- Job: carry and insulate a 6.2 mm wide surge protector, and clip it on a rail.
- Datum: X from the rail's centre, Y up from its lips' front, Z from one side face.
- Rail: 35 mm wide, 1 mm lips, plate at Y −7.5. Released by screwdriver.
- Cover: closes the side at Z 5.5; can support and stop moving parts.
- Four clamps: shaft mouths at X ±32.3, Y 28.4 and X ±25.9, Y 47.8, leaning 15° outward. Each reaches 20.1 mm down its axis. Cage 5.0 mm along the wire, 4.55 mm across; its screw takes 0.8 N·m.
- Board: Z 1.5 to 2.5, between the clamps.
- Gas tube: 5 mm diameter, 7.5 mm along Y, centred at X −10, Y 24.7, Z 3.1.
- Earth contact: grips the +X lip; room X 8 to 19.9.
- Markers snap in on top and over the wires.
- Load: 60 N at the rail catch. Air: −40 to 70 °C.
- Room: 85 mm long, 65 mm above the plate.
- 100,000 a year.

Nearly every interface is a profile seen from the side, so the housing is injection moulded in PA6 V0 and opens across its width, with 0.5° draft. Pockets, wire funnels, marker grooves and the rail foot then need no slides.

The closed wall is 0.7 mm, thinned to 0.4 mm at the gas tube. Each cage pocket is 5.2 mm long, so its end walls stop a 5.0 mm cage from turning with the screw.

The recess is 35.2 mm wide. At +X a fixed hook holds the rail. At −X a latch hangs on two legs, before draft 0.6 mm thick at the ends and 0.5 mm at the waist, which spreads the bending. Its catch reaches 1.3 mm behind the recess edge. Clipping on strains the legs about 3 × 0.55 × 1.3 / 9.2² = 2.5%, which a tough, unfilled polyamide takes.

The legs are too slender for the 60 N, so the latch has a flange under which the cover can reach.

The part in FreeCAD (millimetres):

```python
"""Housing. Y starts at the foot's underside, 6.8 below the front of the rail's lips."""

import FreeCAD as App
import Part
from FreeCAD import Vector
from math import copysign, cos, radians, sin, tan

WIDTH, TOP, SIDE = 6.2, 55.6, 0.7
DRAFT, EDGE_R, PLAY, CLEAR = 0.5, 0.3, 0.1, 0.3
SEAM, MID, ROOM = WIDTH - SIDE, WIDTH / 2, WIDTH - 2 * SIDE
TERMINALS = [(-1, 1), (-1, 0), (1, 1), (1, 0)]  # end and tier of terminals 1 to 4
LEAN, LOWER_SHAFT, TIER_U, TIER_V = 15, (32.3, 35.2), -11.2, 17.1
END_OUT, END_DOWN = 5.7, 1.0
MOUTH_U, MOUTH_V, BROW_V = 8.5, (-16.8, -10.8), -9.9
SHAFT_D = 3.8
SHOULDER_V = -0.9
SLIT_V, EYE_AT, EYE = (-9.2, -8.2), (4.4, -8.2), (2.4, 1.7)
BLOCK_U, BLOCK_V, GUIDE_U, GUIDE_H = -4.2, -19.2, 6.5, 0.8  # walls round a clamp, ramps in its funnel
SHANK = 7.4
HEAD_H = 2.6
HEAD_V = SHOULDER_V - CLEAR
BAR_T = 1.2
BAR_W = 2.9
CAGE_L = 5.0
CAGE_FLOOR = 1.8
CAGE_ROOF = 2.5
TRAVEL = 3.7
BAR_V = HEAD_V - HEAD_H - SHANK - BAR_T / 2
THROAT_V = (BAR_V - BAR_T / 2 - TRAVEL, BAR_V - BAR_T / 2)
WINDOW_H = TRAVEL + BAR_T + CLEAR
CAGE_V, CAGE_H = THROAT_V[0] - CAGE_FLOOR, CAGE_FLOOR + WINDOW_H + CAGE_ROOF
SKIRT_T, SKIRT_H = 0.7, TRAVEL - CAGE_FLOOR + CLEAR  # it shuts the throat under the risen cage
POCKET_U, POCKET_V = CAGE_L / 2 + PLAY, (CAGE_V - PLAY, CAGE_V + CAGE_H + TRAVEL + 2 * CLEAR)
SKIRT_U, SKIRT_V = CAGE_L / 2 - SKIRT_T - CLEAR, CAGE_V - SKIRT_H - CLEAR
RECESS = 35.2
FLOOR = 6.8
STOP_H = 0.6
TILT_RELIEF = 0.4
SOLE_END, TOE_Y = (32.2, 2.3), 0.7  # as the foot tilts on, the sole clears the mounting plate and the latch's toes the lip
JAW_SLOT, HOOK_Y, CATCH_SLOT, CATCH_REACH = 1.1, 5.2, 1.3, 1.3
CATCH_X, CATCH_Y = CATCH_REACH - RECESS / 2, FLOOR - CATCH_SLOT
LEG_T, LEG_L, LEG_X, LEG_TOP, LEG_FOOT, LEG_LEAN = 0.6, 9.5, (-29.1, -34.4), 12.0, 3.0, 11
LEG_WAIST, LEG_R = 0.5, 0.5  # the waist spreads the bending along the leg
LEG_Y = (LEG_TOP + LEG_FOOT) / 2
LATCH_TOP = 6.1
KEEPER_X, KEEPER_Y, KEEPER_Z, KEEPER_GAP = (-25.6, -RECESS / 2), (1.9, LEG_TOP + 1), 4.2, 0.2
FLANGE_X, FLANGE_Y, FLANGE_Z = (-25.9, -18.2), 3.8, 2.6
LUG_WAY = [(FLANGE_X[0], 0), (-20.7, 0), (FLANGE_X[1], 2.2), (FLANGE_X[1], FLANGE_Y), (FLANGE_X[0], FLANGE_Y)]
EARTH_T = 0.8
LOOP_X = (9.4, 19.4)
JAW_Y = FLOOR - JAW_SLOT - EARTH_T / 2
JAW_SEAT, HEEL_X = JAW_Y - EARTH_T / 2 - PLAY, LOOP_X[1] + EARTH_T / 2 + PLAY
HEEL_RIB, HEEL_RIB_H = (17.7, LOOP_X[1] - EARTH_T / 2 - PLAY, 7.5, 11.2), 1.5
POST_D, POST_CORE, POST_Y = 2.6, 1.2, 10.4
UNDERSIDE = [(-37.7, 16.4), (-37.7, LEG_TOP), (-26.5, LEG_TOP), (-26.5, 7.1), (-21.6, 7.1), (-20.7, FLOOR - STOP_H),
             (-RECESS / 2, FLOOR - STOP_H), (-RECESS / 2, FLOOR), (15.5, FLOOR), (RECESS / 2, FLOOR + TILT_RELIEF),
             (RECESS / 2, HOOK_Y), (16.4, HOOK_Y), (15.3, 3.1), (18.2, 0), SOLE_END]
LATCH = [(CATCH_X, CATCH_Y), (-21.6, CATCH_Y), (-22.2, LATCH_TOP), (-26.2, LATCH_TOP), (-27.6, LEG_FOOT),
         (-36.5, LEG_FOOT), (-36.8, 4.4), (-38.0, 4.4), (-38.0, 0), (-26.6, 0), (-25.4, 1.2), (-23.4, 1.2),
         (-23.2, TOE_Y), (-22.3, TOE_Y), (-21.8, 2.0), (-20.0, 2.0), (-19.8, TOE_Y), (-18.9, TOE_Y),
         (-17.0, 2.5), (CATCH_X, 4.6)]
POCKET_DEPTH = 4.5
TOP_POCKETS = [[(9.4, 53.5), (14.6, 53.5), (14.6, 54.9), (9.4, 54.9)],
               [(15.6, 53.3), (17.3, 52.2), (20.7, 52.2), (20.7, 53.2), (19.5, 53.5), (19.1, 54.9), (15.6, 54.9)]]
FOOT_POCKETS = [[(30.4, 5.7), (32.4, 5.7), (33.2, 8.5), (30.4, 8.5)],
                [(30.4, 2.8), (31.6, 3.0), (32.1, 4.6), (30.4, 4.6)],
                [(18.6, 0.9), (22.7, 1.6), (22.7, 2.9), (18.6, 2.2)],
                [(-34.7, 0.8), (-26.6, 0.8), (-26.6, 2.1), (-34.7, 2.1)]]
VENT_Y, VENT_H, VENTS = 14.3, 1.1, [(-14.8, -4.5), (-3.5, 7.3), (8.3, 14.8)]
WINDOWS = [[(13.9, 8.0), (16.9, 8.0), (15.1, 12.7), (13.9, 12.7)],
           [(4.4, 8.1), (7.9, 8.1), (7.9, 9.2), (4.4, 9.2)],
           [(-14, 9.2), (-9.1, 9.2), (-9.1, 12.7), (-10.1, 12.7), (-10.1, 10.3), (-13, 10.3), (-13, 12.7), (-14, 12.7)]]
INSIDE = [(-24, 51.3), (-24, 40), (-31, 35), (-36.7, 17), (-36.7, KEEPER_Y[1]), (-16.4, KEEPER_Y[1]), (-16.4, 7.8),
          (9, 7.8), (9, JAW_SEAT), (HEEL_X, JAW_SEAT), (HEEL_X, 11), (21.1, 11), (21.1, 3.7),
          (23.7, 3.7), (23.7, 1.9), (29.5, 2.9), (29.5, 9.4), (33.1, 9.4), (35.2, 17), (31, 35), (24, 40), (24, 51.3)]
KEEPER_CELL = [(-25.5, 8.1), (-18.6, 8.1), (-18.6, LEG_TOP), (-25.5, LEG_TOP)]
HOOK_CORE, LATCH_CORE, SCREW_CORE, CORE_D = (17.4, 3.1), (-37.1, -35.5, 0.9, 2.1), (3.9, -1.5), 1.2
PEG_D, BOSS_D, BOSS_X, BOSS_Y = 1.6, 3.8, 16.0, 38.4
STAKE_D, STAKE_H, STAKE_SUNK = 2.4, 0.7, 0.6
STAKED_PEGS = [(-BOSS_X, BOSS_Y), (BOSS_X, BOSS_Y)]
BOARD_Z = 1.5
SEATS, SEAT_D = [(-20, 18.5), (20, 18.5), (-6, 47.5), (6, 47.5)], 1.6
TUBE_AT = (-10, 31.5)
TUBE_WINDOW = (6.9, 9.2)
TUBE_BED_D = 5.4
TOP_TAG, END_TAG = (10.0, 6.0, 6.4, 3.0, 0.35), (5.4, 5.3, 2.0, 2.7, 0.25)
TAG_T, TAG_X, TAG_DOWN, PRY_GAP = 0.6, (TOP_TAG[0] + PLAY) / 2, 6.1, 0.6
BARB_L = 0.35
BARB_BACK = 0.2
SINK_ANGLE = 82


def terminal_point(end, tier, u=0.0, v=0.0):
    u, v, a = u + tier * TIER_U, v + tier * TIER_V, radians(LEAN)
    return end * (LOWER_SHAFT[0] + u * cos(a) + v * sin(a)), LOWER_SHAFT[1] - u * sin(a) + v * cos(a)


def screw_axis(end):
    """The direction up the screw."""
    a = radians(LEAN)
    return Vector(end * sin(a), cos(a), 0)


def end_tag_place(terminal, points):
    """Points on an end marker's seat, where y points out of the housing."""
    end = terminal[0]
    x, y = terminal_point(*terminal)
    return [(x + end * (END_OUT - TAG_T + v), y - TAG_DOWN - end * u) for u, v in points]


def mirrored(points):
    return [(-x, y) for x, y in reversed(points)]


def upright_box(x0, x1, y0, y1):
    return [(x0, y0), (x1, y0), (x1, y1), (x0, y1)]


def terminal_box(terminal, u0, u1, v0, v1):
    return [terminal_point(*terminal, u, v) for u, v in ((u0, v0), (u1, v0), (u1, v1), (u0, v1))]


def contour(points, z, radius=0.0, inset=0.0):
    """A closed wire at the height z; its sides are moved inward by the inset.

    The radius is that of all corners, or a list with one for each, before the inset."""
    radii = radius if isinstance(radius, list) else [radius] * len(points)
    points = [Vector(x, y, z) for x, y in points]
    if sum(a.x * b.y - b.x * a.y for a, b in zip(points, points[1:] + points[:1])) < 0:
        points, radii = points[::-1], radii[::-1]
    bends = []
    for before, corner, after, r in zip(points[-1:] + points[:-1], points, points[1:] + points[:1], radii):
        u, v = (corner - before).normalize(), (after - corner).normalize()
        inward = Vector(-u.y - v.y, u.x + v.x, 0) * (1 / (1 + u.dot(v)))
        bend = u.cross(v).z
        turn = copysign(1, bend)
        corner = corner + inward * inset
        if r:
            r -= turn * inset
            reach = r * abs(bend) / (1 + u.dot(v))
            middle = corner + inward * (turn * (r - r / inward.Length))
            bends.append([corner - u * reach, middle, corner + v * reach])
        else:
            bends.append([corner])
    edges = []
    for last, bend in zip(bends[-1:] + bends[:-1], bends):
        if (bend[0] - last[-1]).Length > 1e-6:
            edges.append(Part.makeLine(last[-1], bend[0]))
        if len(bend) == 3:
            edges.append(Part.Arc(*bend).toShape())
    return Part.Wire(edges)


def prism(points, z, height, radius=0.0):
    return Part.Face(contour(points, z, radius)).extrude(Vector(0, 0, height))


def drafted(points, z, depth, radius=0.0, draft=DRAFT):
    """A prism from the height z that narrows over its depth, as the mould needs, or widens if the draft is negative."""
    inset = abs(depth) * tan(radians(draft))
    return Part.makeLoft([contour(points, z, radius), contour(points, z + depth, radius, inset)], True, True)


def drafted_pin(point, diameter, z, depth, draft=DRAFT):
    inset = abs(depth) * tan(radians(draft))
    return Part.makeCone(diameter / 2, diameter / 2 - inset, abs(depth), Vector(*point, z), Vector(0, 0, depth))


def side_outline():
    steps = []
    for tier in (0, 1):
        x, y = terminal_point(1, tier)
        _, brow = terminal_point(1, tier, MOUTH_U, BROW_V)
        steps += [terminal_point(1, tier, MOUTH_U, -TIER_V), (x + END_OUT, brow),
                  (x + END_OUT, y - END_DOWN), (x + END_DOWN / tan(radians(LEAN)), y - END_DOWN)]
    steps.append((x - (TOP - y) / tan(radians(LEAN)), TOP))
    return UNDERSIDE + steps[1:] + mirrored(steps)


def spring_leg(x):
    """A leg with rounded roots, which reach into the latch and the housing."""
    a = radians(LEG_LEAN)

    def turned(u, v):
        return x + u * cos(a) + v * sin(a), LEG_Y - u * sin(a) + v * cos(a)

    def root(side, y):
        x0, y0 = turned(side * LEG_WAIST / 2, 0)
        x1, y1 = turned(side * LEG_T / 2, copysign(LEG_L / 2, y - LEG_Y))
        return x0 + (x1 - x0) * (y - y0) / (y1 - y0), y

    spread, sunk = 2 * LEG_R, LEG_R
    points, radii = [], []
    for side, first, last in ((1, LEG_FOOT, LEG_TOP), (-1, LEG_TOP, LEG_FOOT)):
        start, stop = root(side, first), root(side, last)
        x0, x1 = start[0] + side * spread, stop[0] + side * spread
        points += [(x0, first - side * sunk), (x0, first), start, turned(side * LEG_WAIST / 2, 0),
                   stop, (x1, last), (x1, last + side * sunk)]
        radii += [0, 0, LEG_R, 0, LEG_R, 0, 0]
    return drafted(points, SEAM, -SEAM, radii)


def wire_guide(terminal):
    """The ramp in a funnel, which leads strands past the cage's wall."""
    throat = POCKET_U + PLAY
    corners = [Vector(*terminal_point(*terminal, u, MOUTH_V[0]), z)
               for u, z in ((throat, SIDE - PLAY), (GUIDE_U, SIDE - PLAY), (throat, SIDE + GUIDE_H))]
    face = Part.Face(Part.makePolygon(corners + corners[:1]))
    return face.extrude(screw_axis(terminal[0]) * (MOUTH_V[1] - MOUTH_V[0]))


def screw_shaft(terminal):
    """A shaft narrower than the head and open toward the cover."""
    r = SHAFT_D / 2
    corners = [Vector(*terminal_point(*terminal, u, -HEAD_H / 2), z)
               for u, z in ((-r, MID), (0, MID - r), (r, MID), (r, WIDTH), (-r, WIDTH))]
    arc = Part.Arc(*corners[:3]).toShape()
    sides = Part.makePolygon(corners[2:] + corners[:1])
    return Part.Face(Part.Wire([arc] + sides.Edges)).extrude(screw_axis(terminal[0]) * HEAD_H)


def tube_bed():
    """The closed wall is thinned round the gas tube, as the cover is on its side."""
    x, y = TUBE_AT
    return Part.makeCylinder(TUBE_BED_D / 2, TUBE_WINDOW[1], Vector(x, y - TUBE_WINDOW[1] / 2, MID), Vector(0, 1, 0))


def boss_webs():
    """The two bosses that locate the board, each tied to an upper clamp's wall."""
    r = BOSS_D / 2
    web = upright_box(BOSS_X - r, BOSS_X + BOSS_D + r, BOSS_Y - r, BOSS_Y + r)
    return [drafted(points, SEAM, -ROOM, r, -DRAFT) for points in (web, mirrored(web))]


def tag_groove(tag):
    """The groove for a marker's barbed legs."""
    _, _, span, leg, barb = tag
    neck, crest = (span + PLAY) / 2, BARB_L - leg + PLAY
    half = [(neck, -leg - CLEAR / 2), (neck + barb, crest - CLEAR), (neck + barb, crest),
            (neck, crest + BARB_BACK), (neck, PLAY)]
    return half + mirrored(half)


def housing_outside():
    """The housing with its latch on two spring legs, before it is hollowed from the open side."""
    gaps = []
    for t in TERMINALS:
        half = END_TAG[0] / 2 + PLAY
        gaps.append(drafted(end_tag_place(t, upright_box(-half, half, 0, 2 * TAG_T)), SEAM, -SEAM, draft=-DRAFT))
        gaps.append(drafted(terminal_box(t, EYE_AT[0], MOUTH_U + 1, *SLIT_V), SEAM, -SEAM, draft=-DRAFT))
    body = drafted(side_outline(), SEAM, -SEAM, EDGE_R - PLAY / 2).cut(gaps)
    latch = [drafted(LATCH, SEAM, -SEAM, EDGE_R), drafted(LATCH, SEAM, SIDE - PLAY, EDGE_R)]
    body = body.multiFuse(latch + [spring_leg(x) for x in LEG_X]).removeSplitter()

    pockets = [drafted(corners, 0, POCKET_DEPTH, EDGE_R)
               for corners in TOP_POCKETS + [mirrored(p) for p in TOP_POCKETS] + FOOT_POCKETS]
    u, v = EYE_AT
    length, width = EYE
    eyes = [drafted(terminal_box(t, u - width / 2, u + width / 2, v - length / 2, v + length / 2), 0, SEAM, width / 2)
            for t in TERMINALS]
    # Holes for the cover's staked pegs
    holes = []
    for point in STAKED_PEGS:
        holes.append(Part.makeCylinder(PEG_D / 2 + PLAY, WIDTH, Vector(*point, 0)))
        holes.append(Part.makeCylinder((STAKE_D + PLAY) / 2, STAKE_SUNK + STAKE_H, Vector(*point, 0)))
    return body.cut(pockets + eyes + holes).removeSplitter()


def housing_hollows():
    """Room for the circuit, cage pockets, head chambers, wire funnels and marker grooves."""
    walls = boss_webs()
    for t in TERMINALS:
        for box in (terminal_box(t, BLOCK_U, MOUTH_U + 2, BLOCK_V, 1),
                    terminal_box(t, SKIRT_U - SIDE, POCKET_U + 1, SKIRT_V - SIDE, CAGE_V)):
            walls.append(drafted(box, SEAM, -ROOM, draft=-DRAFT))
    room = drafted(INSIDE, SEAM, -ROOM, EDGE_R).cut(walls)
    hollows = [max(room.Solids, key=lambda s: s.Volume), drafted(KEEPER_CELL, SEAM, -ROOM, EDGE_R)]
    outlines = [[(x + k * TAG_X, y + TOP) for x, y in tag_groove(TOP_TAG)] for k in (1, -1)]
    for t in TERMINALS:
        outlines.append(terminal_box(t, -POCKET_U, POCKET_U, *POCKET_V))
        outlines.append(terminal_box(t, SKIRT_U, POCKET_U, SKIRT_V, BAR_V))
        outlines.append(terminal_box(t, -ROOM / 2, ROOM / 2, BAR_V, SHOULDER_V))
        throat = [terminal_point(*t, POCKET_U - PLAY, v) for v in THROAT_V]
        mouth = [terminal_point(*t, MOUTH_U + 2 * PLAY, v) for v in MOUTH_V]
        outlines.append(throat + mouth[::-1])
        outlines.append(end_tag_place(t, tag_groove(END_TAG)))
    hollows += [drafted(points, SEAM, -ROOM) for points in outlines]
    # Notches for a blade behind the upper edge of each terminal marker
    for t in TERMINALS:
        x, y = -t[0] * END_TAG[0] / 2, 2 * PLAY
        notch = upright_box(x - PRY_GAP - PLAY, x + PRY_GAP + PLAY, y - PRY_GAP, y + PRY_GAP)
        hollows.append(drafted(end_tag_place(t, notch), SEAM, -ROOM, EDGE_R))
    for point in [HOOK_CORE] + [terminal_point(*t, *SCREW_CORE) for t in TERMINALS]:
        hollows.append(drafted_pin(point, CORE_D, SEAM, -ROOM))
    return hollows


bar_slots = [drafted(terminal_box(t, BLOCK_U - 1, 0, THROAT_V[1] - PLAY / 2, THROAT_V[1] + BAR_T + CLEAR),
                     SEAM, -(ROOM + BAR_W) / 2 - CLEAR) for t in TERMINALS]
housing = housing_outside().cut(housing_hollows()).removeSplitter()
housing = housing.cut(bar_slots + [drafted(upright_box(*LATCH_CORE), WIDTH, -ROOM)])
housing = housing.multiFuse([wire_guide(t) for t in TERMINALS]).removeSplitter()

# Rebates for the cover's keeper, in the floor and in the latch
cuts = [prism(upright_box(FLANGE_X[0], KEEPER_X[1] + KEEPER_GAP, 0, KEEPER_Y[1] + KEEPER_GAP), KEEPER_Z, WIDTH),
        prism(upright_box(FLANGE_X[0], 0, 0, LATCH_TOP + PLAY / 2), KEEPER_Z - KEEPER_GAP, WIDTH),
        prism(LUG_WAY, FLANGE_Z, WIDTH)]
# Screw shafts, narrower than the heads and open toward the cover
cuts += [screw_shaft(t) for t in TERMINALS]
housing = housing.cut(cuts).removeSplitter()

# Windows, vents and the gaps for prying the top markers off
openings = [prism(corners, 0, SIDE, EDGE_R) for corners in WINDOWS]
for x0, x1 in VENTS:
    openings.append(prism(upright_box(x0, x1, VENT_Y - VENT_H / 2, VENT_Y + VENT_H / 2), 0, SIDE, EDGE_R))
for x in (TAG_X, -TAG_X):
    openings.append(prism(upright_box(x - TOP_TAG[2] / 2, x + TOP_TAG[2] / 2, TOP - PRY_GAP, TOP + PRY_GAP), 0, SIDE))
housing = housing.cut(openings).removeSplitter()

# Board seats, and the rib and the post inside the earth contact
inner = [Part.makeCylinder(SEAT_D / 2, BOARD_Z - SIDE, Vector(*point, SIDE)) for point in SEATS]
inner.append(drafted(upright_box(*HEEL_RIB), SIDE, HEEL_RIB_H))
post_at = (LOOP_X[0] + (EARTH_T + POST_D) / 2 + PLAY, POST_Y)
post = drafted_pin(post_at, POST_D, SIDE, ROOM)
inner.append(post.cut(drafted_pin(post_at, POST_CORE, SIDE, ROOM, -DRAFT)))
housing = housing.multiFuse(inner).removeSplitter()

# Lead-ins for the cover's pegs
sink_r = PEG_D / 2 + PLAY + CLEAR
lead_ins = [Part.makeCone(sink_r, sink_r - SIDE * tan(radians(SINK_ANGLE / 2)), SIDE,
                          Vector(*point, SEAM), Vector(0, 0, -1)) for point in STAKED_PEGS]
housing = housing.cut(lead_ins + [tube_bed()])

result = housing.removeSplitter()
Part.show(result)
```
